- A reduction wheel for the forearm roll of a robot. Two are used in each arm, so 3,000 a year.
- Each is driven by a pinion of 18 teeth, module 1.25 and 20 degrees, at a centre distance of 56.25 mm. The step must be 4:1.
- The pinion's teeth are cut at least 0.05 mm thin. After hardening, the centres may in effect be 0.13 mm too close; the mesh must not bind.
- It sits on a 16.03 mm ground shaft against a shoulder. The shaft has a seat for a 5 × 5 × 10 mm key.
- Torque: up to 40 N m, in both directions.
- Room: a chamber 98 mm across, with 18 mm along the shaft.
- It runs in oil. The shop can't grind teeth after hardening.

A 4:1 step from 18 teeth gives 72, and 1.25 × (72 + 18)/2 is the 56.25 mm asked for. The wheel is 92.5 mm over its tips, inside the 98 mm chamber.

At 40 N m the tooth force is 40/0.045 = 890 N. With a 14 mm face the root stress is about 890/(14 × 1.25 × 0.43) = 118 MPa, modest for case-hardened 16MnCr5.

The teeth are hobbed and then hardened, with no grinding to correct them. I therefore cut them 0.05 mm thin. With the pinion's 0.05 mm, the centres can close by 0.1/(2 × tan 20°) = 0.137 mm before the play is gone.

The bore is 16 mm, so the shaft is a 0.03 mm press fit. At nominal size and a friction of 0.12 it holds over 100 N m; the 5 mm keyway is a second safeguard. The sides are plain, which keeps the blank simple to turn.

The part in CadQuery (millimetres):

```python
"""Layshaft gear."""

import math
import cadquery as cq


def polar(radius, angle):
    return (radius * math.cos(math.radians(angle)), radius * math.sin(math.radians(angle)))


LEAD_IN = 0.5
FINE_BACKLASH = 0.05
LAY_KEY_WIDTH = 5  # DIN 6885 A
LAY_MODULE = 1.25
LAY_WHEEL = 72
LAY_WIDTH = 14
LAY_SEAT = 16


def flank(module, teeth, radius, backlash):
    """Half the angle of a 20 degree involute tooth at a radius."""
    def involute(angle):
        return math.tan(angle) - angle
    base = module * teeth / 2 * math.cos(math.radians(20))
    return math.degrees((math.pi / 2 - backlash / module) / teeth + involute(math.radians(20)) - involute(math.acos(min(base / radius, 1))))


def cut_teeth(blank, module, teeth, width, backlash):
    """Spur teeth in a blank of their tip diameter; one tooth points along x."""
    root, past = module * (teeth / 2 - 1.25), module * (teeth / 2 + 1.1)
    upper, lower = [
        [polar(r, way * (180 / teeth - flank(module, teeth, r, backlash))) for r in (root, (root + past) / 2, past)]
        for way in (1, -1)
    ]
    gap = (
        cq.Workplane("XY")
        .moveTo(*lower[0])
        .threePointArc(lower[1], lower[2])
        .threePointArc((past + module / 4, 0), upper[2])
        .threePointArc(upper[1], upper[0])
        .close()
        .extrude(width)
        .val()
    )
    gaps = cq.Workplane("XY").polarArray(0, 180 / teeth, 360, teeth).eachpoint(lambda place: gap.moved(place))
    return blank.cut(gaps)


def tip(module, teeth):
    return module * (teeth + 2)


def make_layshaft_gear():
    blank = (
        cq.Workplane("XY")
        .circle(tip(LAY_MODULE, LAY_WHEEL) / 2)
        .circle(LAY_SEAT / 2)
        .extrude(LAY_WIDTH)
        .faces("|Z")
        .edges()
        .chamfer(LEAD_IN)
    )
    gear = cut_teeth(blank, LAY_MODULE, LAY_WHEEL, LAY_WIDTH, FINE_BACKLASH)
    keyway_reach = LAY_SEAT / 2 + 2.3  # DIN 6885
    keyway = cq.Workplane("XY").box(keyway_reach, LAY_KEY_WIDTH, LAY_WIDTH, centered=(False, True, False))
    return gear.cut(keyway)


result = make_layshaft_gear()
```
